- Seals and insulates four live pins where two trunking lengths plug together: 400 V, IP55 once joined.
- Pins: 3 mm round, in a row at 9 mm pitch.
- Each pin leaves its holder through a plastic tube, 8 mm outside and 5.8 mm bore. The tubes' mouths are the datum; they are 4 mm deep.
- The incoming plug has matching tubes, 5.8 mm bore. When home, their mouths are 3.5 mm ahead of the datum and their bottoms 11 mm ahead.
- The plug's steel mouth, 39 mm high inside, passes round the part.
- The part must stay on the pin side whenever the plug is withdrawn.
- It must not push the joint apart, since nothing but friction holds the plug until a screw is tightened.
- The whole joint may take 150 N to plug by hand, and the contacts may need up to half of that.
- One per product, 20,000 a year.

A seal squeezed end to end would push the plug back out, so this one seals radially. Each pin gets a sleeve that reaches from one tube into the other and covers the gap with 1.2 mm of rubber. A 1.5 mm web joins the four sleeves.

Each sleeve has two lips at each end, 6.4 mm across for the 5.8 mm bores. On the pin, the rubber under a lip goes from 1.8 to 1.4 mm, a squeeze of 22 %. Between the lips the sleeve is 5.4 mm and runs clear, which limits friction.

The holes are 2.8 mm and grip the 3 mm pins. That grip adds to the hold of the inner lips, so the part stays behind when the plug leaves. At home, 2 mm remains free in front of both web and sleeves, so nothing presses along the joint.

It is compression moulded in a soft, self-lubricating EPDM and parted at the web.

The part in build123d (millimetres):

```python
"""Joint gasket. Four sleeves on a web. They insulate the stubs from shroud to shroud; their lips seal radially and don't push the joint apart."""

from build123d import *

PLAY = 0.2
POLES, PITCH = ("L1", "L2", "L3", "N"), 9
POLE_Y = 4.5  # the row of pins lies this far off the trunking's middle
SHROUD_D = 8
CARRIER_SHROUD = 4
GASKET_T, GASKET_L, GASKET_HOLE, GASKET_D, GASKET_LIP = 1.5, 9, 2.8, 5.4, 6.4
GASKET_LIPS, LIP_R = (-2.9, -1.3, 5.8, 7.8), 0.7
POLE_ROW = [(k - (len(POLES) - 1) / 2) * PITCH for k in range(len(POLES))]


def row(x):
    return Locations(*[(x, y) for y in POLE_ROW])


with BuildPart() as sleeve:
    with BuildSketch(Plane.XZ):
        with Locations((0, PLAY - CARRIER_SHROUD)):
            Rectangle(GASKET_D / 2, GASKET_L + CARRIER_SHROUD - PLAY, align=Align.MIN)
        with Locations(*[(GASKET_LIP / 2 - LIP_R, z) for z in GASKET_LIPS]):
            Circle(LIP_R)
    revolve(axis=Axis.Z)
with BuildPart() as gasket:
    with BuildSketch():
        with Locations((POLE_Y, 0)):
            SlotCenterToCenter(2 * POLE_ROW[-1], SHROUD_D, rotation=90)
    extrude(amount=GASKET_T)
    with row(POLE_Y):
        add(sleeve.part)
        Cylinder(GASKET_HOLE / 2, 2 * GASKET_L, mode=Mode.SUBTRACT)

result = gasket.part
```
